- A folded solar panel is held for launch by a conical toe that presses on its edge. This part receives the toe and must let it go cleanly.
- Datum: the panel's edge face, 19 mm thick, with an M6 thread through a 14 mm aluminium bar on its middle line.
- The toe is a 60° cone of bare 303 stainless steel, with its end cut off at 3 mm diameter. Its apex would lie 1.94 mm above the datum, on the thread's axis.
- The toe's arm has its underside 12 mm above the datum. On release it swings away, and the toe leaves at about 15° to the axis.
- Load: up to 730 N along the axis and 330 N sideways.
- Four per satellite, 8 a year. Vacuum; no grease.

The toe must seat without play and still leave while it moves 15° sideways. A matching 60° cup does both: its flank leans 30° from the axis, so the toe moves away from it at once.

I turn the stud from 303 stainless bar, which stands the pressure of the toe better than the aluminium edge would. The collar is 14 mm across, inside the 19 mm panel, and 8 mm high, which leaves 4 mm under the arm. The cup is 7 mm wide at the mouth. A 2.5 mm drilling runs on below the cone, so the toe's blunt end never touches bottom and the flanks carry the load.

The cup's flank gets a bonded dry film of molybdenum disulphide, about 0.01 mm thick, because the toe is 303 as well. 730 N on a ring from 3 to 7 mm across is 23 MPa, and launch shakes the two together under it. In vacuum and without grease, a bare cup and toe can gall or cold-weld, and hold the panel shut. The film lifts the toe by only 0.02 mm.

An M6 tail, 10 mm long with an undercut at the collar, lets the shoulder seat flat on the panel. Two flats 12 mm apart, on the upper 4.5 mm of the collar, take a spanner.

The part in build123d (millimetres):

```python
"""Toe stud."""

import math
from build123d import *

STUD_COLLAR = 8
STUD_CUP = 7
TOE_ANGLE = 60
TOE_CONE = math.tan(math.radians(TOE_ANGLE / 2))
DOWN = (0, 0, -1)
ON_BASE = (Align.CENTER, Align.CENTER, Align.MIN)


def polar(radius, angle):
    return radius * math.cos(math.radians(angle)), radius * math.sin(math.radians(angle))


def circle_of(radius, count, start=0):
    return [polar(radius, start + 360 * k / count) for k in range(count)]


def holes(points, d, depth, way=DOWN):
    with Locations(*[Plane(p, z_dir=way) for p in points]):
        Cylinder(d / 2, depth, align=ON_BASE, mode=Mode.SUBTRACT)


def countersunk(point, d, depth, mouth, slope):
    holes([point], d, depth)
    with Locations(Plane(point, z_dir=DOWN)):
        Cone(mouth / 2, d / 2, (mouth - d) / 2 / slope, align=ON_BASE, mode=Mode.SUBTRACT)


def turned(profile):
    """A half section of (radius, z) points, revolved about z."""
    with BuildSketch(Plane.XZ) as section:
        Polygon(*profile, align=None)
    revolve(section.sketch, Axis.Z)


def slabs(centres, width, height, z0, z1, radius=0, mode=Mode.ADD):
    with BuildSketch(Plane.XY.offset(z0)) as sketch:
        with Locations(*centres):
            RectangleRounded(width, height, radius) if radius else Rectangle(width, height)
    extrude(sketch.sketch, z1 - z0, mode=mode)


def pockets(centres, width, height, z0, z1, radius=0):
    slabs(centres, width, height, z0, z1, radius, Mode.SUBTRACT)


with BuildPart() as part:
    turned([(0, -10), (2.4, -10), (3, -9.4), (3, -2), (2.3, -2), (2.3, 0), (7, 0), (7, STUD_COLLAR), (0, STUD_COLLAR)])
    pockets(circle_of(9, 2), 6, 16, STUD_COLLAR - 4.5, STUD_COLLAR)  # spanner flats
    countersunk((0, 0, STUD_COLLAR), 2.5, 6.5, STUD_CUP, TOE_CONE)  # the cup for the lever's toe; its flank gets a bonded film of molybdenum disulphide, 0.01 thick, not drawn

result = part.part
```
